Our drone lands on two skids, and the legs must also be the spring. Two of these parts, front and rear, carry it; each joins the left skid to the right one. That makes 400 a year.

Datum: the ground under the drone's centre, x forward, y to the side.

- Belly: flat, 385 mm up. Two forks under it, each with a slot 14.3 mm wide, hold 5 mm pins that lie fore-and-aft at x = 55, y = ±77.5, z = 370.
- Feet: sockets of 14.1 mm bore on skids at x = 77.5, y = ±300, z = 9. The leg ends 9.5 mm from the skid's axis.
- A payload up to 450 mm wide hangs between the legs, below z = 335.

The drone weighs 12.2 kg and lands level at 1.6 m/s, so each part takes 8 J and half the weight. The feet may slide. The belly is thin sheet and should get no sideways bending from the legs. No lasting set.

If the part rocks on its pins, the legs' sideways bending stays out of the belly, and the length between the pins works as a spring too. So I make both legs from one tube, with a 5.1 mm cross hole at each pin. The holes lie at mid-height, where vertical bending stresses the tube least.

The tube is 14 x 1.5 mm in 7075-T6, for its yield of 455 MPa. A foot's lever to the pin is 222 mm, and the four feet together give about 45 N/mm. The landing then takes 29 mm of travel at 330 N a foot. That is 73 N m over 162 mm³ at the pin holes, or about 450 MPa, only just inside the yield.

It runs level under the belly, turns down at y = ±300 and leans 6 degrees forward below z = 225 to reach the wider-set feet. All four bends have a 100 mm radius. This alloy stretches little before it cracks, and 7 mm of half-depth over 100 mm is 7%. The corners still clear the payload.

The model, in build123d:

```python
"""Leg bow. A left and a right leg in one tube, which bends freely between its two pins. The two bows are the gear's spring: they take 16 J, a landing at 1.6 m/s with payload."""

from build123d import *

ARM_Z = 455
FLOOR_Z = -70
TRACK = 600
SLEEVE_D = 18
LEG_D, LEG_WALL, LEG_TOP_SPACING, LEG_FOOT_SPACING = 14, 1.5, 110, 155
LEG_BEND_R, LEG_DROP, KNEE_Z = 100, 15, 225
TEE_SEAT = 9.5
SLIP = 0.1
PIVOT_D = 5
RAIL_SPACING = 155
HIP = Vector(LEG_TOP_SPACING / 2, TRACK / 2, ARM_Z + FLOOR_Z - LEG_DROP)
KNEE = Vector(HIP.X, HIP.Y, KNEE_Z)
FOOT = Vector(LEG_FOOT_SPACING / 2, TRACK / 2, SLEEVE_D / 2)
ANKLE = FOOT + (KNEE - FOOT).normalized() * TEE_SEAT
PIVOTS = [Pos(HIP.X, side * RAIL_SPACING / 2, HIP.Z) * Rot(0, 90, 0) for side in (1, -1)]

half = [ANKLE, KNEE, HIP]
with BuildPart() as bow:
    with BuildLine() as path:
        FilletPolyline(*half, *[(p.X, -p.Y, p.Z) for p in reversed(half)], radius=LEG_BEND_R)
    with BuildSketch(Plane(ANKLE, z_dir=KNEE - ANKLE)):
        Circle(LEG_D / 2)
        Circle(LEG_D / 2 - LEG_WALL, mode=Mode.SUBTRACT)
    sweep(path=path.wire())
    with Locations(PIVOTS):
        Cylinder((PIVOT_D + SLIP) / 2, 2 * LEG_D, mode=Mode.SUBTRACT)

result = bow.part
```
